We need the pin on which a robot's wheel rocker tilts, a few degrees each way, thousands of times a day. Yearly need: 6,000.

The rocker is a 5 mm plate in S355 steel with a 12 mm hole. Take its outer face as datum. The pin must be fixed rigidly to this plate and turn with it. Behind the plate stands a block 35 mm wide with a plastic bush at each end: 12 mm bore, 12 long, with a 1 mm flange on the block's face. The block is slid on from the pin's free end on the bench, and must then be kept from coming off, with about 0.2 mm of end play.

At worst the plate puts 640 N across the pin, plus a tilting moment of 10 N m when only the castor beside the plate is loaded. Dry indoor use.

The pin has to become one with an S355 plate, so I weld it, and choose S355 for the pin too, because free-cutting steel welds badly. It is turned from bar and plated together with the rocker after welding.

A head 16 mm across and 3 thick lies on the plate's outer face and takes the weld away from the bearing surface. The shank is 11.95 mm, which runs freely in the 12 mm bushes. Its length under the head is 5 + 1 + 35 + 1 + 0.2 = 42.2 mm, so a washer screwed against the end leaves the 0.2 of play.

Bending is greatest at the middle of the nearer bush, 8.5 mm from the plate's middle: (10,000 + 640 × 8.5) / 167 = 92 MPa, far below yield.

The free end has an M6 thread 20 mm deep for the washer's screw. Its drill point stops 18.7 mm from the head, so the pin is solid through the plate and the nearer bush.

The part in CadQuery (millimetres):

```python
"""Pivot pin. Its head is welded to the rocker's cheek."""

import math
import cadquery as cq

POST_THREAD = 20
PITCH = {3: 0.5, 4: 0.7, 5: 0.8, 6: 1.0}  # ISO 261 coarse
LEAD_IN = 0.5
ROCKER_T = 5
PIVOT_D = 11.95
PIVOT_HEAD = (16, 3)
PIVOT_PLAY = 0.2
PEDESTAL_W = 35
BUSH_FLANGE = 1
PIVOT_L = ROCKER_T + PEDESTAL_W + 2 * BUSH_FLANGE + PIVOT_PLAY


def tapped_blind(size, depth):
    """A blind tapped hole down from the origin: the thread, two pitches of core hole and the drill's point."""
    core, end = (size - PITCH[size]) / 2, depth + 2 * PITCH[size]
    return turned([(0, 0), (size / 2, 0), (size / 2, -depth), (core, -depth), (core, -end), (0, -end - core / math.tan(math.radians(59)))])


def turned(outline):
    """A piece turned about z from its outline (radius, z), which begins and ends on the axis."""
    return cq.Workplane("XZ").polyline(outline).close().revolve(360, (0, 0, 0), (0, 1, 0))


r, head, height = PIVOT_D / 2, PIVOT_HEAD[0] / 2, PIVOT_HEAD[1]
pin = turned([(0, -PIVOT_L), (r - LEAD_IN, -PIVOT_L), (r, LEAD_IN - PIVOT_L), (r, 0), (head, 0), (head, height - LEAD_IN), (head - LEAD_IN, height), (0, height)])
thread = tapped_blind(6, POST_THREAD).rotate((0, 0, 0), (1, 0, 0), 180).translate((0, 0, -PIVOT_L))

result = pin.cut(thread)
```
